A light cover hides the moving carriage of a linear stage and helps to lay its dust strip down again. It must come off by hand. Datums: the carriage's middle and the mounting face.

- Six load pads, 15.5 x 11.5 mm, at 0 and ±37.5 along, ±32 mm across, rise to 76 mm and must stay proud.
- The pads stand on two bars, 37.75 mm out at their outer faces, tops at 73.3 mm. Catches under the bars at mid-length have their ceiling at 63.65 mm.
- The strip, 50 mm wide, humps to 69.4 mm inside and must lie at 61.4 mm as it leaves.
- Fixed side covers, 56 mm across and 62.3 mm high, pass under both ends. Their rims stand 50.6 mm apart, and the strip lies between them.
- Grease nipples: 11.7 mm before the middle, height 66 mm, both sides.
- Room: 73 mm each way along, 42 mm across.
- No load but the strip's. Dust and grease.
- Build rate 1,500 a year.

Windows, hooks and ribs in one thin shell call for moulding, and 1,500 a year can carry a simple mould. ABS suits a snap fit. The shell is 133 mm long, about 79 mm wide and 1.5 mm thick, drafted 0.6° and parted at its lower rim.

The roof lies at 74.8 mm, so the pads stand 1.2 mm proud through windows with 0.2 mm play. Between the bars it is 0.5 mm thicker, and still 3.4 mm above the strip.

A tab on each side hooks under the bar by 0.5 mm. It is 1.37 mm thick above the hook and bends over 6.9 mm: strain 1.5 x 1.37 x 0.5 / 6.9² = 2.2%, acceptable for ABS. The opening that frees one edge of each tab also bares the grease nipple.

Both noses are open to 63.6 mm, to clear the side covers. A rib behind each opening reaches down to 61.9 mm, 0.5 mm above the resting strip, and presses it down if it still rides high.

The part in build123d (millimetres):

```python
"""Carriage cover."""

from build123d import *

SIDES = (-1, 1)
DRAFT = 0.6


def both_sides(half):
    """A whole outline from the corners (u, v) or (u, v, radius) of its +u half."""
    return half + [(-c[0], *c[1:]) for c in reversed(half)]


def oblong(u, v, length, width, radius=0):
    return [(u + i * length / 2, v + j * width / 2, radius)[:3 if radius else 2] for i, j in ((-1, -1), (1, -1), (1, 1), (-1, 1))]


PAD_Z, PAD_L, PAD_W, PAD_PITCH, PAD_Y, PAD_R = 76, 15.5, 11.5, 37.5, 32, 0.6
BAR_OUT = PAD_Y + PAD_W / 2
LID_TOP, LID_BOTTOM, LID_WALL, LID_HALF, LID_FLAT, LID_STEP = 74.8, 61.8, 1.5, 39.7, 46.8, 1.2
NOSE_X, NOSE_HALF, NOSE_Z, NOSE_R, NOSE_GAP_HALF, NOSE_GAP_Z = 66.5, 34.8, 69.3, 3.5, 29, 63.6
BAR_TOP, PAD_PLAY, LID_EDGE_R = LID_TOP - LID_WALL, 0.2, 0.7
TAB_HALF, TAB_TOP, TAB_RECESS_Y, TAB_SLIT, PORT_L = 6.5, 70.3, 39.2, 1.5, 10
BARB = 0.5
BARB_HALF = 5
BARB_Z = 63.4
PANEL_L, PANEL_W, PANEL_T = 88, 51, 0.5  # thickens the roof between the bars
KEEPER_X, KEEPER_T, KEEPER_HALF = 61.5, 1.1, 22
PADS = [(i * PAD_PITCH, j * PAD_Y) for j in SIDES for i in (-1, 0, 1)]


def section(corners, plane=Plane.YZ):
    """A sketch through corners (u, v) or (u, v, radius)."""
    with BuildSketch(plane) as sketch:
        Polygon(*[c[:2] for c in corners], align=None)
        for u, v, radius in (c for c in corners if len(c) == 3):
            fillet(sketch.vertices().sort_by_distance((u, v, 0))[0], radius)
    return sketch.sketch


def lid_body(inset, ceiling=None):
    """The carriage cover's outer body, or what lies inset inside it."""
    down = inset if ceiling is None else ceiling
    plan = both_sides([(LID_FLAT, inset - LID_HALF), (NOSE_X - inset, inset - NOSE_HALF, NOSE_R - inset),
                       (NOSE_X - inset, NOSE_HALF - inset, NOSE_R - inset), (LID_FLAT, LID_HALF - inset)])
    step = LID_FLAT - 0.8 * down
    side = both_sides([(NOSE_X + 1, LID_BOTTOM - 1), (NOSE_X + 1, NOSE_Z - down - 0.2),
                       (step + 0.2, LID_TOP - LID_STEP - down), (step, LID_TOP - down)])
    with BuildPart() as body:
        extrude(section(plan, Plane.XY.offset(LID_BOTTOM)), PAD_Z - LID_BOTTOM, taper=DRAFT)
        extrude(section(side, Plane.XZ), LID_HALF + 1, both=True, mode=Mode.INTERSECT)
    return body.part


def lid_notches():
    """What is open toward the lower rim: grease ports, the slits and recesses of the snap tabs, the strip's way in the noses."""
    rim = Plane.XY.offset(LID_BOTTOM)
    with BuildPart() as notches:
        for j in SIDES:
            wall, rise = j * (LID_HALF - LID_WALL / 2), TAB_TOP - LID_BOTTOM
            extrude(section(oblong(-TAB_HALF - PORT_L / 2, wall, PORT_L, 3 * LID_WALL), rim), rise, taper=1)
            extrude(section(oblong(TAB_HALF + TAB_SLIT / 2, wall, TAB_SLIT, 3 * LID_WALL), rim), rise, taper=1)
            extrude(section(oblong(0, j * (TAB_RECESS_Y + LID_WALL / 2), 2 * TAB_HALF + TAB_SLIT, LID_WALL), rim), rise, taper=DRAFT)
            extrude(section(oblong(j * (NOSE_X - LID_WALL / 2), 0, 3 * LID_WALL, 2 * NOSE_GAP_HALF), rim), NOSE_GAP_Z - LID_BOTTOM, taper=10)
    return notches.part


with BuildPart() as lid:
    add(lid_body(0))
    top = lid.faces().filter_by(lambda face: face.normal_at().Z > 0.9)
    fillet([edge for edge in top.edges() if abs(abs(edge.center().X) - LID_FLAT) > 0.5], LID_EDGE_R)
    add(lid_body(LID_WALL), mode=Mode.SUBTRACT)
    extrude(section(oblong(0, 0, PANEL_L, PANEL_W, 3), Plane.XY.offset(BAR_TOP)), -PANEL_T, taper=75)
    window_y = BAR_OUT + PAD_PLAY
    for j in SIDES:
        tab = [(TAB_RECESS_Y, LID_BOTTOM), (window_y, LID_BOTTOM), (BAR_OUT - BARB, BARB_Z - 0.3), (BAR_OUT - BARB, BARB_Z),
               (window_y - 0.1, BARB_Z), (window_y, BAR_TOP), (TAB_RECESS_Y, BAR_TOP)]
        extrude(section([(j * y, z) for y, z in tab]), BARB_HALF, both=True)
        ceiling = NOSE_Z - LID_WALL / 2 + (NOSE_X - KEEPER_X) * (LID_TOP - LID_STEP - NOSE_Z) / (NOSE_X - LID_FLAT)
        keeper = section(oblong(j * KEEPER_X, 0, KEEPER_T, 2 * KEEPER_HALF), Plane.XY.offset(ceiling))
        extrude(keeper, LID_BOTTOM + 0.1 - ceiling, taper=DRAFT)
    add(lid_notches(), mode=Mode.SUBTRACT)
    for x, y in PADS:
        extrude(section(oblong(x, y, PAD_L + 2 * PAD_PLAY, PAD_W + 2 * PAD_PLAY, PAD_R), Plane.XY.offset(BAR_TOP)), LID_WALL, mode=Mode.SUBTRACT)

result = lid.part
```
